A removable outer wing panel needs a spar that also plugs into the wing's centre section.

Requirements, with distances from the panel's root face:

- The panel is 690 mm long. Its ribs have 20.2 mm bores, and the wing tip has an 8.5 mm deep socket of the same bore, which the spar enters by 8 mm.
- The centre section's spar is an open tube of 20.2 mm bore, free for at least 300 mm inboard.
- A vertical M3 lock screw passes 40.3 mm inboard.
- A reinforcing tube, 17.8 mm outside and 1.4 mm thick, is glued inside this spar from 90 mm inboard to 120 mm outboard.
- At 3 g the panel lifts 91 N, which gives 32 N m at the root.
- Material cost matters more than stiffness on these test airframes.
- Six are needed a year, and panels come off for every trip.

One straight tube serves as spar and joiner, so no fitting is needed at the root. It is roll-wrapped carbon tube, 20 mm outside with a 1 mm wall, sawn to length. It slides in the 20.2 mm bores and takes the reinforcing tube with 0.1 mm of glue all round.

It reaches 200 mm into the centre section, where 32 N m becomes a pair of forces of about 160 N. With 690 mm of panel and 8 mm in the tip, the length is 898 mm.

In phenolic laminate, which costs less, spar and reinforcement together see about 62 MPa at the root. At the 3.2 mm lock hole it is about 65 MPa on average, but the hole's edge peaks near 150 MPa, three times the 50 MPa of the undrilled tubes; where the reinforcement ends outboard, up to 81 MPa if the skins carry nothing. Laminate tube breaks at roughly 100 MPa, so a laminate spar can crack at the lock hole at 3 g and drop the panel. The carbon tube breaks at 500 MPa or more; even if the reinforcement carries nothing, it sees about 118 MPa at the root and, reckoned undrilled, 95 MPa at the lock hole, where the drilled tube still keeps about half its strength, 250 MPa. The joint still needs a proof load. Carbon costs more, but strength decides here.

The part in CadQuery (millimetres):

```python
"""Panel main spar, of roll-wrapped carbon tube. x counts from the panel's root; the end behind it plugs into the centre spar."""

import cadquery as cq

BOOM_SPACING = 740
BOOM_X = BOOM_SPACING / 2
CENTRE_SPAN, PANEL_SPAN, PANEL_GAP = 820, 690, 0.3
MAIN_D, MAIN_JOINER = 22, 200
JOINER_STEP = 2
JOINER_WALL = 1
TIP_SOCKET = 8
LOCK_HOLE = 3.2


def tube(d, wall, x):
    """A length of tube along x."""
    return (
        cq.Workplane("YZ", origin=(x[0], 0, 0))
        .circle(d / 2)
        .circle(d / 2 - wall)
        .extrude(x[1] - x[0])
    )


LOCK_FROM_ROOT = CENTRE_SPAN / 2 + PANEL_GAP - BOOM_X

lock_hole = (
    cq.Workplane("XY", origin=(-LOCK_FROM_ROOT, 0, 0))
    .circle(LOCK_HOLE / 2)
    .extrude(MAIN_D, both=True)
)

result = tube(
    MAIN_D - JOINER_STEP, JOINER_WALL, (-MAIN_JOINER, PANEL_SPAN + TIP_SOCKET)
).cut(lock_hole)
```
